We need 9.5 million of these a year: the rolling element of a trailer wheel bearing, nineteen to a bearing. It runs between two conical raceways of 11.6° and 15.3° half-angle that share an apex on the bearing's axis, and it needs about 0.01 mm of running gap to each. Along the roller's own axis, the cage leaves it the space from 91.65 to 102.75 mm from the apex. Its large end slides on a rib face that stands square to the inner raceway, 102.6 mm from the apex; that face is usable from 0.73 to 1.7 mm above the raceway. The worst-placed roller carries 1.1 kN across it, 3.3 kN over bumps, while the spindle's bending tilts the raceways by 1 mrad. Grease lubricates it.

The two raceways set the taper: half of 15.3° − 11.6°, or 1.85° a side. At 10.8 mm long the roller has 0.15 mm free at each end, and its diameter runs from 5.9 to 6.6 mm.

A tilt of 1 mrad lifts the ends of the flank by about 0.005 mm, so a straight flank would bear on its edge. The middle 6 mm is straight, and each end falls away in an arc by 0.01 mm before the corner.

The large end is a sphere of R 70. It touches the rib (102.6 − 70) × sin 1.85° = 1.05 mm above the raceway, inside the usable band. On the roller that is 2.3 mm from the centre, well outside the shallow 2 mm recess there.

At this volume it is cold-headed from 100Cr6 wire. The die wants no undercut and no sharp corners, hence R 0.4. It is hardened to 61 HRC, tumbled, ground on flank and large end, and honed.

CAD program (CadQuery, mm):

```python
"""Roller. Small end on z = 0; the large end is spherical."""

from math import radians, sin, sqrt, tan
import cadquery as cq

END_PLAY = 0.08  # as set by the spindle's nut
CUP_ANGLE = 15.3
CONE_ANGLE = 11.6
ROLLER_TAPER = (CUP_ANGLE - CONE_ANGLE) / 2
ROLLER_LENGTH = 10.8
LARGE_SLANT = 102.6
SMALL_SLANT = LARGE_SLANT - ROLLER_LENGTH
ROLLER_CORNER = 0.4
CROWN, CROWN_LENGTH = 0.01, 2.4  # the flank falls away in an arc toward each end, so that no edge bears
END_SPHERE = 70  # of the large end, which then bears on the rib 1.05 above the raceway, inside the rib's usable band
RECESS_D, RECESS_DEPTH = 2, 0.3  # in the large end
FILM = END_PLAY * sin(radians(CUP_ANGLE)) / 2  # what the end play leaves between a roller and each raceway


def roller_r(slant):
    return slant * tan(radians(ROLLER_TAPER)) - FILM


def roller_flank(z):
    """(r, z) on a roller's flank: straight in the middle, crowned toward both ends."""
    past = max(CROWN_LENGTH - min(z, ROLLER_LENGTH - z), 0)
    return roller_r(SMALL_SLANT + z) - CROWN * (past / (CROWN_LENGTH - ROLLER_CORNER))**2, z


def roller_end(r):
    """(r, z) on a roller's large end."""
    return r, ROLLER_LENGTH - END_SPHERE + sqrt(END_SPHERE**2 - r**2)


def crown_arc(start, end):
    """Centre and radius of the arc that leaves the straight flank at start and runs to end."""
    chord = end - start
    radius = chord.dot(chord) / (2 * chord.dot(inward))
    return start + inward * radius, radius


def touch(corner, centre):
    """Where the rounding about corner meets the arc about centre."""
    return corner + (corner - centre).normalized() * ROLLER_CORNER


small, large = roller_flank(0), roller_end(roller_flank(ROLLER_LENGTH)[0])
low = cq.Vector(*roller_flank(CROWN_LENGTH))
high = cq.Vector(*roller_flank(ROLLER_LENGTH - CROWN_LENGTH))
along = (high - low).normalized()
inward = cq.Vector(-along.y, along.x)

# centre of the small end's rounding
small_crown, radius = crown_arc(low, cq.Vector(*small))
small_corner = cq.Vector(
    small_crown.x + sqrt((radius - ROLLER_CORNER)**2 - (ROLLER_CORNER - small_crown.y)**2),
    ROLLER_CORNER,
)

# centre of the large end's rounding, between the crown and the end sphere
large_crown, radius = crown_arc(high, cq.Vector(*large))
sphere = cq.Vector(0, ROLLER_LENGTH - END_SPHERE)
apart = (sphere - large_crown).Length
toward = (sphere - large_crown).normalized()
reach = ((radius - ROLLER_CORNER)**2 - (END_SPHERE - ROLLER_CORNER)**2 + apart**2) / (2 * apart)
rise = sqrt((radius - ROLLER_CORNER)**2 - reach**2)
large_corner = large_crown + toward * reach + cq.Vector(-toward.y, toward.x) * rise

roller = (
    cq.Workplane("XZ")
    .lineTo(small_corner.x, 0)
    .tangentArcPoint(touch(small_corner, small_crown), relative=False)
    .tangentArcPoint(low, relative=False)
    .lineTo(high.x, high.y)
    .tangentArcPoint(touch(large_corner, large_crown), relative=False)
    .tangentArcPoint(touch(large_corner, sphere), relative=False)
    .tangentArcPoint((0, ROLLER_LENGTH), relative=False)
    .close()
    .revolve(360, (0, 0, 0), (0, 1, 0))
)

recess = cq.Solid.makeCone(
    RECESS_D / 2 - RECESS_DEPTH,
    RECESS_D / 2,
    RECESS_DEPTH,
    pnt=cq.Vector(0, 0, ROLLER_LENGTH - RECESS_DEPTH),
)

result = roller.cut(cq.Workplane(obj=recess))
```
